A belt drive runs in the left side of a welding robot's lower arm, and this part closes it in. Datum: shoulder axis, X forward, Y left, Z up the arm; mm. The arm's flat rim lies at Y 88, under a gasket that is 0.8 thick when squeezed. Its outline wraps circles (X,Z,radius): (0,0,62) (−14,40,55) (−27,80,48.5) (−36,125,43.5) (−38,175,42) (−37,230,42) (−33,285,42) (−24,345,43.5) (−11,400,45.5) (0,445,47.5). M4 threads in the arm, 9 deep, at (X,Z): (32,404) (4,287) (−1.5,171) (38.5,47) (−53.5,392) (−69.5,287) (−74.5,171) (−65.5,47). The drive is 43 wide, from (0,445) to (−37.5,215.5); the motor's shaft there, 14 thick, reaches Y 108, its pulley Y 105.8, the pulley at (0,445), 38.6 across, Y 105, and the belt, 41.8 wide, Y 104. Expect knocks from workpieces, spatter and hosing; no drive load passes through. Quantity: 800 a year.

A shallow shell with a curved outline, wanted 800 times a year, is a simple sand casting. A356 takes knocks and spatter better than a plastic lid would. The wall is 3.5 mm.

The outside follows the arm's rim and rises 28 mm in a smooth crown. The roof's inside lies at Y 113.3, so it clears the motor's shaft by about 5 mm. The belt sets the rise: at 25 mm the shaft would still have about 2 mm, but near Z 310 the belt's outer edge would pass the sloping crown at only about 0.5 mm, and it would pass a 14 mm boss at (4,287) at about 0.9 mm. A running belt swings that far and a sand casting can be out by as much, so the two could rub. With the 28 mm rise and 12 mm bosses both gaps are about 2 mm. Counterbores of 8 mm leave these slimmer bosses over 2 mm of wall toward the belt.

Only the rim and the screw places are machined. The rim is faced flat at Y 88.8 for the gasket. Eight bosses, 12 mm across at the rim, carry the screws' pull straight down to the joint. Their heads sit in 8 mm counterbores, 7.2 mm above it, so an M4 × 16 screw reaches 16 − 7.2 − 0.8 = 8 mm into the arm, twice its diameter.

The model, in FreeCAD:

```python
"""Left arm cover."""

import math
import FreeCAD as App
import Part
from FreeCAD import Vector

arm_length = 445
stock = 2  # on machined faces of castings
draft = math.tan(math.radians(1.2))
squeezed = 0.8
clear = 4.5  # M4
head = 7  # ISO 4762


def spline(points, start, end, knots):
    """A cubic spline through the points at the knots, with these derivatives at its ends."""
    h = [b - a for a, b in zip(knots, knots[1:])]
    last = len(points) - 1
    ways, shares = [start], [0]
    for i in range(1, last):
        size = 2 * (h[i - 1] + h[i]) - h[i] * shares[-1]
        pull = (points[i] - points[i - 1]) * (3 * h[i] / h[i - 1]) + (points[i + 1] - points[i]) * (3 * h[i - 1] / h[i])
        ways.append((pull - ways[-1] * h[i]) * (1 / size))
        shares.append(h[i - 1] / size)
    ways.append(end)
    for i in range(last - 1, 0, -1):
        ways[i] = ways[i] - ways[i + 1] * shares[i]

    poles = [points[0], points[0] + start * (h[0] / 3)]
    for i in range(1, last):
        a = points[i] + ways[i] * (h[i] / 3)
        b = points[i + 1] - ways[i + 1] * (h[i] / 3)
        poles.append(a - (b - a) * (h[i - 1] / h[i]))
    poles += [points[-1] - end * (h[-1] / 3), points[-1]]

    curve = Part.BSplineCurve()
    curve.buildFromPolesMultsKnots(poles, [4] + [1] * (last - 1) + [4], knots, False, 3)
    return curve.toShape()


def tangent_arc(start, way, end):
    """An arc that leaves start along the unit vector way."""
    chord = end - start
    along = chord * (1 / chord.Length)
    middle = start + (way + along) * (chord.Length / (2 * (1 + way.dot(along))))
    return Part.Arc(start, middle, end).toShape()


def outline(spine, y, share=1.0, inset=0.0):
    """The side outline of a limb at y, round rows (x, z, half width): two flanks and two round ends. share and inset narrow it."""
    rows, flanks = [(Vector(x, y, z), r) for x, z, r in spine], []
    for hand in (1, -1):
        points, ways = [], []
        for k, (centre, r) in enumerate(rows):
            (a, ra), (b, rb) = rows[max(k - 1, 0)], rows[min(k + 1, len(rows) - 1)]
            length = (b - a).Length
            along, slope = (b - a) * (1 / length), share * (rb - ra) / length
            out = along * -slope + Vector(along.z, 0, -along.x) * (hand * math.sqrt(1 - slope**2))
            points.append(centre + out * ((r - inset) * share))
            ways.append(Vector(-out.z, 0, out.x) * hand)
        flanks.append((points, ways))
    (p, tp), (q, tq) = flanks
    run = [0.0]
    for (a, _), (b, _) in zip(rows, rows[1:]):
        run.append(run[-1] + (b - a).Length)
    up = spline(p, tp[0], tp[-1], run)
    down = spline(q[::-1], tq[-1] * -1, tq[0] * -1, [run[-1] - s for s in run[::-1]])
    return Part.Wire([up, tangent_arc(p[-1], tp[-1], q[-1]), down, tangent_arc(q[0], tq[0] * -1, p[0])])


crown = [(1, 0), (0.982, 0.24), (0.935, 0.45), (0.85, 0.63), (0.7, 0.8), (0.5, 0.92), (0.3, 0.98), (0.12, 1)]  # share of a cover's width, of its height


def dome(spine, seam, height, wall=0.0):
    """A left-hand cover's outside, or with a wall the room in it; both start below the seam, in the stock."""
    start = seam - stock - bool(wall)
    wires = [outline(spine, start + (seam + height - wall - start) * up, share, wall) for share, up in crown]
    return Part.makeLoft(wires, True, False, False, 8)


arm_spine = [(0, 0, 62), (-14, 40, 55), (-27, 80, 48.5), (-36, 125, 43.5), (-38, 175, 42), (-37, 230, 42), (-33, 285, 42), (-24, 345, 43.5), (-11, 400, 45.5), (0, arm_length, 47.5)]
cheek_out = 88
cover_h, cover_wall, cover_seat = 28, 3.5, 7.2  # the rise keeps the sloping crown off the running belt
cover_spots = [(32, 404), (4, 287), (-1.5, 171), (38.5, 47), (-53.5, 392), (-69.5, 287), (-74.5, 171), (-65.5, 47)]
arm_seam = cheek_out + squeezed
top = arm_seam + cover_h
seat = arm_seam + cover_seat

# the room inside, less the screw bosses
boss = 12  # slim bosses, as the belt passes one
boss_h = cover_h + stock + 2
bosses = [
    Part.makeCone((boss + 3 * draft * boss_h) / 2, boss / 2, boss_h, Vector(x, top, z), Vector(0, -1, 0))
    for x, z in cover_spots
]
room = dome(arm_spine, arm_seam, cover_h, cover_wall).cut(bosses)

cover = dome(arm_spine, arm_seam, cover_h).cut(room)

# rim
cuts = [Part.makeBox(640, 4, 640, Vector(-320, arm_seam - 4, arm_length / 2 - 320))]
for x, z in cover_spots:
    # screw seats
    cuts.append(Part.makeCylinder((head + 1) / 2, top - seat, Vector(x, seat, z), Vector(0, 1, 0)))
    # screw holes
    cuts.append(Part.makeCylinder(clear / 2, cover_seat + 1, Vector(x, seat, z), Vector(0, -1, 0)))
for cut in cuts:
    cover = cover.cut(cut)

result = cover
Part.show(result)
```
